- Hose connection on top of a vacuum pump's inlet. Customers couple and uncouple 3/8 JIC hoses here with spanners.
- Hose side: male end to SAE J514, 9/16-18 UNF (14.29 mm, pitch 1.411), 37 degree cone, pointing up.
- Pump side: the inlet body has a flat top, 15 mm across, with an M12 x 1 port on the same axis. Its thread is 8.5 mm deep and its core 10 mm; an 8.5 mm passage follows.
- The joint to the body must hold 0.02 mbar inside against 1 bar outside, and must not loosen when a hose is undone.
- Flow: 124 L/min of air and water vapour from wet ovens, with as little restriction as the hose end allows.
- Room: the handle's side is 22 mm from the axis.
- 20,000 a year.

Wet vapour and frequent spanner work call for stainless steel. Grade 303 cuts freely, so the nipple is turned from 16 mm hexagon bar and passivated. The bar's own flats make the spanner grip, 5 mm high.

- **Hose end.** Thread and 37 degree cone follow the standard. A relief 12 mm across and 4 mm long lets the thread run out before the hexagon.
- **Bore, 7.5 mm.** The cone's tip is 8.1 mm across, so a 0.3 mm land is left round the bore. A wider hole would soon cut into the sealing cone.
- **Pump end.** The M12 x 1 stud is 8 mm long and tapers 1 in 16. It wedges tight with the hexagon still 1 mm above the body, so the thread makes the joint and not the shoulder. Anaerobic sealant closes the thread's spiral path against vacuum, and helps to hold the stud while a hose nut is undone.

CAD program (CadQuery, mm):

```python
"""Large nipple."""

import math
import cadquery as cq

PITCH = {3: 0.5, 4: 0.7, 5: 0.8, 6: 1, 10: 1, 12: 1, 14: 1.5, 24: 1.5}  # fine from M10 on
STUD = (12, 8)
TAPER = 1 / 16
STAND_OFF, GAUGE = 1, 2  # a taper thread is tight before its shoulder seats, and has its named diameter so many turns inside the port
LARGE = dict(af=16, hex=5, length=16.5, d=14.29, cone=37, tip=8.1, root=12, nose=4.8, neck=4, bore=7.5, stud=STUD)


def stud_end(d, length):
    radius, lead = lambda z: (d + TAPER * (z + STAND_OFF + GAUGE * PITCH[d])) / 2, 0.5 * PITCH[d]
    return [(radius(-length) - lead, -length), (radius(lead - length), lead - length), (radius(0), 0)]


def hex_chamfer(af, z, way):
    return [(af / 2 - 0.2, z), (0.6 * af, z + way * 0.06 * af)]


def nipple_ends(n):
    top, root, r = n["hex"] + n["length"], n["root"] / 2, n["d"] / 2
    cone = (root - n["tip"] / 2) / math.tan(math.radians(n["cone"]))
    flare = [(n["tip"] / 2, top), (root, top - cone), (root, top - n["nose"]), (r, top - n["nose"] - r + root)]
    neck = [(r, n["hex"] + n["neck"]), (root, n["hex"] + n["neck"]), (root, n["hex"])]
    return [*stud_end(*n["stud"]), *hex_chamfer(n["af"], 0, 1)], [*flare, *neck, *hex_chamfer(n["af"], n["hex"], -1)]


def fitting(ends, af):
    low, high = ends
    bar = cq.Workplane("XY").polygon(6, af / math.cos(math.radians(30))).extrude(50, both=True)
    return (
        cq.Workplane("XZ")
        .polyline([(0, low[0][1]), *low, *high[::-1], (0, high[0][1])])
        .close()
        .revolve(360, (0, 0, 0), (0, 1, 0))
        .intersect(bar)
    )


n = LARGE

result = fitting(nipple_ends(n), n["af"]).faces(">Z").workplane().hole(n["bore"])
```
